The camera of a pipe crawler tilts 135° up and down from straight ahead. This piece turns with it and ends the swing both ways, so that the wires through its axle are not wrung.

- Datum: the tilt axis and the floor of the fork's cheek.
- The axle has a hexagon, 9.9 mm across flats, in line with the camera's view. A nut, 14 mm across flats, clamps this piece against a bearing's inner ring, which lies level with the floor. The nut seats 7.1 mm above it.
- A fixed steel pin, 4 mm in diameter, stands 15 mm behind the axis and 8 mm out of the floor.
- The cheek's room has a 17 mm radius here. Thin wires cross its floor.
- Load: 1 N·m from the tilt drive.
- 300 a year.

One lug and one pin can end both swings if the lug's width makes up the rest of the circle: 360 − 2 × 135 = 90°. The lug looks ahead with the camera. Each flank is set back by 2 mm, the pin's radius, so contact comes at exactly 135°.

At 1 N·m the pin pushes with 1 / 0.015 = 67 N, little for 6061. The lug reaches 16.3 mm out, past the pin's centre but inside the 17 mm room.

It is only 3 mm thick and sits at the outer end of the sleeve. That leaves 4.1 mm beneath it for the wires, and it still meets the pin, which stands 8 mm high.

The sleeve, 14.8 mm across and 7.1 mm long, passes the nut's clamp to the bearing. A 10 mm hexagon through it takes the torque and sets the angle. The piece is milled from bar, and its hexagon is broached: a milling cutter would leave round corners, which foul those of the axle.

The model, in FreeCAD:

```python
"""Tilt stop. Its lug looks ahead with the camera, and meets a pin at both ends of the swing."""

import math
import FreeCAD as App
import Part
from FreeCAD import Vector

SIDES = (1, -1)
CLUTCH_FLANGE_T = 1.5
CLUTCH_GEAR_W = 4
CLUTCH_SQUEEZE = 0.5
TILT_SPRING = (25, 12.2, 0.7, 1.6)
TILT_SHIM = (12, 18, 0.5)  # DIN 988
CHEEK_FLOOR_X = 35
TRUNNION_HEX = 10
TILT_GEAR_X = CHEEK_FLOOR_X + TILT_SHIM[2] + TILT_SPRING[3] - CLUTCH_SQUEEZE
TILT_NUT_X = TILT_GEAR_X + CLUTCH_GEAR_W + CLUTCH_FLANGE_T
TILT_SWING = 135
TILT_STOP_R = 16.3
TILT_STOP_T = 3
TILT_PIN_D = 4
HUB_R = 7.4
ROOT_R = 3.5


def hexagon(across_flats):
    r = across_flats / 2 / math.cos(math.pi / 6)
    corners = [Vector(r * math.cos(i * math.pi / 3), r * math.sin(i * math.pi / 3), 0) for i in range(6)]
    return Part.Face(Part.makePolygon(corners + corners[:1]))


length, half = TILT_NUT_X - CHEEK_FLOOR_X, math.radians(180 - TILT_SWING)

# The lug's flank runs along u, half a pin behind the axis; n points out of the lug
u = Vector(-math.cos(half), math.sin(half), 0)
n = Vector(math.sin(half), math.cos(half), 0)
flank = -TILT_PIN_D / 2
reach = math.sqrt((HUB_R + ROOT_R) ** 2 - (flank + ROOT_R) ** 2)
centre = u * reach + n * (flank + ROOT_R)  # of the fillet between flank and hub
tip = u * math.sqrt(TILT_STOP_R ** 2 - flank ** 2) + n * flank
foot = u * reach + n * flank
root = centre * (HUB_R / (HUB_R + ROOT_R))
middle = centre + ((foot - centre) + (root - centre)).normalize() * ROOT_R

(tip_a, foot_a, middle_a, root_a), (tip_b, foot_b, middle_b, root_b) = [
    [Vector(p.x, s * p.y, length - TILT_STOP_T) for p in (tip, foot, middle, root)] for s in SIDES
]
z = length - TILT_STOP_T
outline = Part.Wire([
    Part.Arc(tip_a, Vector(-TILT_STOP_R, 0, z), tip_b).toShape(),
    Part.LineSegment(tip_b, foot_b).toShape(),
    Part.Arc(foot_b, middle_b, root_b).toShape(),
    Part.Arc(root_b, Vector(HUB_R, 0, z), root_a).toShape(),
    Part.Arc(root_a, middle_a, foot_a).toShape(),
    Part.LineSegment(foot_a, tip_a).toShape(),
])
lug = Part.Face(outline).extrude(Vector(0, 0, TILT_STOP_T))

stop = Part.makeCylinder(HUB_R, length - TILT_STOP_T).fuse(lug).removeSplitter()
stop = stop.cut(hexagon(TRUNNION_HEX).extrude(Vector(0, 0, length)))

result = stop
Part.show(result)
```
